- Outer skin of a lunar rover's right side, from cab to tail, two a year.
- Datum: x back from the front axle, w outward, z up from the ground.
- Frame and bed wall lie at w 1,128. M5 screws: x 1,000, 1,350, 1,700, 2,050 at z 410 and 912; x 910, 2,200, 3,550 at z 740 and 850; x 2,460, 2,840, 3,220 at z 1,202.
- In front it must close inward to x 640, w 1,020, from z 518 to 942.
- Rear wheel: keep clear within 600 mm of x 2,900, z 510, and below.
- A wheel flare needs M5 threads 665 mm from that point, at z 790, 960 and 1,085 on both sides.
- Payload sockets behind, at x 1,205, 1,460, 1,715, z 636: keep a 200 mm square open at each.
- Sheets: 3,000 × 1,500 mm. Launch: 6 g.

I make the whole side from one sheet, so there is no joint to align along the frame. The flat side is 2,712 mm long and the front facet adds 254 mm. The blank of about 2,970 mm just fits a 3,000 mm sheet.

The material is 5052-H32, 3 mm thick, which carries pressed M5 nuts for the six flare screws. The facet needs only one bend, at x 868.

A wheel arch of 604 mm radius clears the wheel's space. One long window opens all three sockets together, with 10 mm corner radii. The bed wall rises to about z 1,250 in the same piece and ties the sheet together over the arch.

The panel weighs about 8 kg. At 6 g that is 470 N, or 28 N for each of its 17 screws.

The part in OpenSCAD (millimetres):

```openscad
// Right body side.

$fn = 96;

WHEELBASE = 2900;
TYRE_D = 900;
AXLE_Z = TYRE_D / 2;
PANEL = 3;
CLEAR_5 = 5.5;
M5_NUT = 6.4;  // hole for a self-clinching nut
BEND_RADIUS = 4;

BOX = 60;
FRAME_REAR = 3580;
SIDE_W = 1128;
FRAME_TOP = 942;
HIGH_Z = FRAME_TOP - BOX / 2;
CAB_X = 910;
BED_X = 2200;
TAIL_X = FRAME_REAR - BOX / 2;
SIDE_POST_Z = [740, 850];
// arches and flares are centred over the axle, so that a steered fender passes under them at full bump
ARCH_R = 604;
ARCH_RISE = 60;
ARCH_Z = AXLE_Z + ARCH_RISE;
SIDE_FRONT = 868;
SIDE_NOSE = [640, 1020];
SIDE_LOW_Z = 395;
BED_WALL = [[FRAME_REAR, FRAME_TOP], [3345, 1030], [3290, 1150], [3285, 1215], [3262, 1250], [2372, 1240], [2328, 1212], [2328, FRAME_TOP]];
WINDOW = [[995, 518], [1065, 755], [1938, 755], [1815, 518]];
SILL_Z = 515;

function on_arch(x, r, z) = x + sign(r) * sqrt(r * r - pow(max(z - ARCH_Z, 0), 2));

// screws, as [x, z]
REAR_FLARE_SCREWS = [for (z = [790, 960, 1085], s = [-1, 1]) [on_arch(WHEELBASE, s * 665, z), z]];
SIDE_SCREWS = [
    for (x = [1000, 1350, 1700, 2050], z = [410, HIGH_Z]) [x, z],
    for (x = [CAB_X, BED_X, TAIL_X], z = SIDE_POST_Z) [x, z]
];
BED_WALL_SCREWS = [for (x = [2460, 2840, 3220]) [x, 1202]];

// the bend between the side and its nose
w = SIDE_W + PANEL;
bend_angle = atan2(w - SIDE_NOSE[1], SIDE_FRONT - SIDE_NOSE[0]);
outer_radius = BEND_RADIUS + PANEL;
setback = outer_radius * tan(bend_angle / 2);
bend_x = SIDE_FRONT + setback;
bend_steps = 12;
lap = 1;  // the nose's overlap with the side


module drill(seats, d) {
    for (p = seats) translate(p) circle(d = d);
}

// The flat side, seen as x and z.
module side_outline() {
    polygon(concat(
        [[bend_x, FRAME_TOP], [bend_x, SIDE_LOW_Z], [WHEELBASE - ARCH_R, SIDE_LOW_Z]],
        [for (a = [180:-0.5:0]) [WHEELBASE + ARCH_R * cos(a), ARCH_Z + ARCH_R * sin(a)]],
        [[WHEELBASE + ARCH_R, AXLE_Z], [FRAME_REAR, AXLE_Z]],
        BED_WALL
    ));
}

module side() {
    translate([0, w, 0]) rotate([90, 0, 0]) linear_extrude(PANEL) difference() {
        side_outline();
        offset(r = 10) offset(delta = -10) polygon(WINDOW);
        drill(concat(SIDE_SCREWS, BED_WALL_SCREWS), CLEAR_5);
        drill(REAR_FLARE_SCREWS, M5_NUT);
    }
}

function bend_arc(r, steps) = [
    for (i = steps) let (a = 90 + bend_angle * i / bend_steps)
        [bend_x + r * cos(a), w - outer_radius + r * sin(a)]
];

// The nose and its bend, drawn in plan.
module nose() {
    normal = [-sin(bend_angle), cos(bend_angle)];
    translate([0, 0, SILL_Z + 3]) linear_extrude(FRAME_TOP - SILL_Z - 3) polygon(concat(
        [[bend_x + lap, w]],
        bend_arc(outer_radius, [0:bend_steps]),
        [SIDE_NOSE, SIDE_NOSE - PANEL * normal],
        bend_arc(BEND_RADIUS, [bend_steps:-1:0]),
        [[bend_x + lap, SIDE_W]]
    ));
}

union() {
    side();
    nose();
}
```
